The wafer's height is set by a cam shaft with a 60:1 reducer and knobs at its outer end. I need the part that joins the fixed barrel round the shaft to the reducer's case, and that houses a small friction brake, so that the height stays where it is put.

The datum is the outer face of a ring nut on the barrel, against which your part is locked. The barrel's M16 x 1 thread stands out 12 mm from there. The shaft is 7.95 mm in diameter, with a 14 mm collar from 28 to 32 mm. The reducer's nose, M18 x 1, reaches from 32 to 36 mm, where its 26 mm body begins. On the collar's inner side a wave washer, 8.4 x 16 mm, must be squeezed into a gap of 0.7 mm.

Hands may push the knobs sideways with 50 N, as far out as 101 mm. We make 30 machines a year for clean rooms.

Everything here lies on one axis, so it is a turned tube, 36 mm long, tapped at both ends. Its outer end meets the reducer's body and its inner end the ring nut.

The M16 x 1 thread is 14 mm deep, 2 mm more than the barrel fills. The sleeve therefore locks on the ring nut and never bottoms on the barrel.

A web in the middle has an 8.5 mm hole, which leaves the shaft free. Its outer face lies at 27.3 mm, 0.7 mm short of the collar: that gap loads the wave washer. The pocket round the washer is 17 mm, which clears its 16 mm and is also the core size of the M18 x 1 thread.

Strength doesn't decide the sizes. At the thin outer end, 21 mm over an 18 mm thread, 50 N × 71 mm / 418 mm³ is under 10 MPa. The outside is 24 mm at the barrel's end. 303 stainless cuts easily and stays clean without a coat.

The part in FreeCAD (millimetres):

```python
"""Cam sleeve.

z runs outward along the shaft, from the wafer's axis. The brief's datum, the ring nut's outer face, lies at z = 78.
"""

import FreeCAD as App
import Part
from FreeCAD import Vector

WAVE_GAP = 0.7
CAM_HEAD = 86  # the reducer's own zero, 8 outside the ring nut's face; its nose begins 24 further out


def turned(start, *steps):
    """A stepped round along z: from start, each step (diameter, to)."""
    rounds, z = [], start
    for d, to in steps:
        rounds.append(Part.makeCylinder(d / 2, to - z, Vector(0, 0, z)))
        z = to
    return rounds[0].multiFuse(rounds[1:])


body = turned(78, (24, 95), (21, CAM_HEAD + 28))

# The outer edges of the two ends
ends = [e for e in body.Edges if min(abs(e.CenterOfMass.z - z) for z in (78, CAM_HEAD + 28)) < 1e-4]
body = body.makeChamfer(0.3, ends)

bore = turned(78, (16, 92), (15, 94), (8.5, CAM_HEAD + 20 - WAVE_GAP), (17, CAM_HEAD + 22), (18, CAM_HEAD + 28))

result = body.cut(bore)
Part.show(result)
```
